Under each end of a greenhouse robot, a floor with an electronics unit hangs between two steel side plates. This part joins the floor and the bay's end cover to one side plate.

Datum: x = 0 at the bay's middle, positive outward; y = 0 on the side plate's inner face, positive into the bay; z = 0 on the floor's upper face.

- Side plate: M6 screws from outside at (x, z) = (−88.5, 97), (88.5, 74), (−88.5, 21) and (88.5, 21).
- Floor: M4 screws from below at x = ±70, y = 13.
- Cover: its inner face is x = 101.5; M4 screws at y = 13, z = 28 and 73.
- The bay's other side is the mirror image.
- No spanner reaches behind the screws.
- A box wall stands at x = −103.5. Cables rise beyond y = 40.
- Two of these parts share about 5 kg, shaken by driving. The air is damp.
- 40 a year, half for each hand.

Three faces at right angles need threads, and no spanner fits behind them. A shallow pan gives all three from one blank: 2 mm 5052 aluminium, laser cut and folded up on four sides. It measures 203 by 111 mm, so its end flange lies on the cover's plane. The load is only about 12 N on each floor screw at rest, and about 60 N in a jolt of 5 g, so 2 mm is ample, and this alloy folds to a 2 mm inside radius and stands damp air.

The flanges are 22 mm deep. That puts the M4 holes 9 mm from the free edge, clear of the bend, and stays well short of the cables. All holes are sized for pressed-in clinch nuts: 8.7 mm for M6 and 5.4 mm for M4. The corners stay open, so the four folds don't foul each other.

Both hands' holes are cut in every piece, six of each size. One blank then serves both sides, and only the places of the pressed-in nuts differ.

The part in build123d (millimetres):

```python
"""Bay cheek. A pan that is screwed inside a side plate, and carries the bay's floor and cover. It has the holes of both hands; x = 0 is its middle.

The side plate's inner face is y = 230 here, with the bay towards -y, and the floor's upper face is z = 277."""

from build123d import *

CLINCH = {3: (4.2, 6.3, 1.5), 4: (5.4, 7.9, 2), 6: (8.7, 11, 4)}  # hole, body, its height
BOX_W = 460
BOX_T = 2
BOX_LIP = 22
BAY_X = (285, 488)
BAY_Z = 275
BAY_SIDE = 388
BAY_MIDDLE, BAY_TOP = sum(BAY_X) / 2, BAY_Z + BOX_T
BAY_NUT_X, BAY_NUT_Y, BAY_NUT_Z = 70, 217, (305, 350)  # in the flanges of a cheek
BAY_SCREWS = ((298, 374), (475, 351), (298, 298), (475, 298))
DOWN = (Align.CENTER, Align.CENTER, Align.MAX)


def facing(at, way):
    return Plane(origin=at, z_dir=way).location


def strip(plane, points, t, r):
    """The section of bent sheet: its middle line through the points, with an inside radius r."""
    with BuildSketch(plane, mode=Mode.PRIVATE) as section:
        with BuildLine():
            FilletPolyline(*points, radius=r + t / 2)
        trace(line_width=t)
    return section.sketch


def through(d, depth):
    """A plain hole that goes down from z = 0."""
    with BuildPart(mode=Mode.PRIVATE) as hole:
        Cylinder(d / 2, depth, align=DOWN)
    return hole.part


def drill(hole, places):
    with Locations(*places):
        add(hole, mode=Mode.SUBTRACT)


def tray(length, width, t, long_wall, end_wall, long_lip=0, end_lip=0):
    """Sheet folded up on four sides from z = 0, with open corners and lips that turn inward."""
    relief = 2 * t
    with BuildPart(mode=Mode.PRIVATE) as folded:
        for plane, across, along, wall, lip in ((Plane.YZ, width, length, long_wall, long_lip), (Plane.XZ, length, width, end_wall, end_lip)):
            edge = across / 2 - t / 2
            side = [(edge, t / 2), (edge, wall - t / 2), (across / 2 - lip, wall - t / 2)] if lip else [(edge, t / 2), (edge, wall)]
            extrude(strip(plane, [(-u, z) for u, z in side[::-1]] + side, t, t), along / 2 - relief, both=True)
    return folded.part


length, t = BAY_X[1] - BAY_X[0], BOX_T
with BuildPart() as part:
    with Locations(Plane((0, BOX_W / 2, (BAY_TOP + BAY_SIDE) / 2), x_dir=(1, 0, 0), z_dir=(0, -1, 0))):
        add(tray(length, BAY_SIDE - BAY_TOP, t, BOX_LIP, BOX_LIP))
    drill(through(CLINCH[6][0], t), [facing((hand * (x - BAY_MIDDLE), BOX_W / 2, z), (0, 1, 0)) for x, z in BAY_SCREWS for hand in (-1, 1)])
    drill(through(CLINCH[4][0], t), [facing((hand * BAY_NUT_X, BAY_NUT_Y, BAY_TOP), (0, 0, -1)) for hand in (-1, 1)])
    drill(through(CLINCH[4][0], t), [facing((hand * length / 2, BAY_NUT_Y, z), (hand, 0, 0)) for z in BAY_NUT_Z for hand in (-1, 1)])

result = part.part
```
